- Background: a thyristor bridge in a power supply loses 20 W and must be cooled by rising air alone.
- Datum: the foot of the mounting face, at its middle; x runs across, z up.
- Bridge module: isolated flat base of 32 x 63 mm, M4 screws at x = 20, z = 45 and 95.
- Two thermal switches with 6 mm long M4 studs at x = -30, z = 70 and 95.
- Room: 124 wide, 125 high and 32 mm deep behind the face. It stands on a slotted steel floor, under a slotted roof.
- The floor's underside must stay flush.
- Room air up to 45 °C; one switch has the control lower the output when the face reaches 80 °C, the other stops the unit at 100 °C.
- Output: 800 a year.

Rising air wants upright channels, which an extrusion sawn to length gives directly. The section is 120 mm wide and 31 mm deep, cut 110 mm long, which leaves 15 mm below the roof for the air to leave.

Ten fins stand on a 7 mm base at 10 mm pitch, 24 mm high, tapering from 3.4 to 1.8 mm. The gaps are about a third as wide as they are deep, which is easy on the die. Fins, channel floors and ribs offer some 0.066 m². At about 7 W/m²K, 20 W raise the sink by 43 K, to 88 °C in air of 45 °C. Air already warmed in the case adds to that, so this must be tested. Even without it, 20 W take the face past 80 °C in air above 37 °C, and the output is then lowered; the stop at 100 °C is still 12 K away in air of 45 °C.

A 7 mm rib at each end takes two M3 threads from below for countersunk screws, so the floor stays flush. The M4 holes in the face go through the base and come out between fins, where a drill and tap run free.

The part in FreeCAD (millimetres):

```python
"""Bridge sink."""

import FreeCAD as App
import Part
from FreeCAD import Vector

FLUSH_HOLE = 4.2
SINK_W, SINK_H, SINK_BASE, FINS, FIN_PITCH, FIN_H, FIN_ROOT, FIN_TIP = 120, 110, 7, 10, 10, 24, 3.4, 1.8
SINK_FEET, SINK_TAP = [(s * (SINK_W - SINK_BASE) / 2, SINK_BASE / 2 + v) for s in (-1, 1) for v in (0, FIN_H)], 10
BRIDGE_X, BRIDGE_Z, BRIDGE_PITCH, THERMOSTATS = 20, 70, 50, [(-30, 70), (-30, 95)]  # the bridge's middle and screw pitch, then the thermal switches

SINK_RIB = [(SINK_W / 2, 0), (SINK_W / 2, SINK_BASE + FIN_H), (SINK_W / 2 - SINK_BASE, SINK_BASE + FIN_H), (SINK_W / 2 - SINK_BASE, SINK_BASE)]
SINK_SECTION = [(-x, y) for x, y in SINK_RIB[::-1]] + SINK_RIB + [
    (((FINS - 1) / 2 - k) * FIN_PITCH + side * thick / 2, SINK_BASE + high)
    for k in range(FINS) for side, thick, high in ((1, FIN_ROOT, 0), (1, FIN_TIP, FIN_H), (-1, FIN_TIP, FIN_H), (-1, FIN_ROOT, 0))]
BRIDGE_TAPS = [(BRIDGE_X, BRIDGE_Z + s * BRIDGE_PITCH / 2, 4) for s in (-1, 1)] + [(x, z, 4) for x, z in THERMOSTATS]
taps = BRIDGE_TAPS

outline = Part.makePolygon([Vector(x, y, 0) for x, y in SINK_SECTION + SINK_SECTION[:1]])
sink = Part.Face(outline).extrude(Vector(0, 0, SINK_H))

holes = []
for x, y in SINK_FEET:
    holes.append(Part.makeCylinder(1.5, SINK_TAP, Vector(x, y, 0)))
    holes.append(Part.makeCone(FLUSH_HOLE / 2, 1.5, FLUSH_HOLE / 2 - 1.5, Vector(x, y, 0)))
for x, z, d in taps:
    holes.append(Part.makeCylinder(d / 2, SINK_BASE, Vector(x, 0, z), Vector(0, 1, 0)))
for hole in holes:
    sink = sink.cut(hole)

result = sink.removeSplitter()
Part.show(result)
```
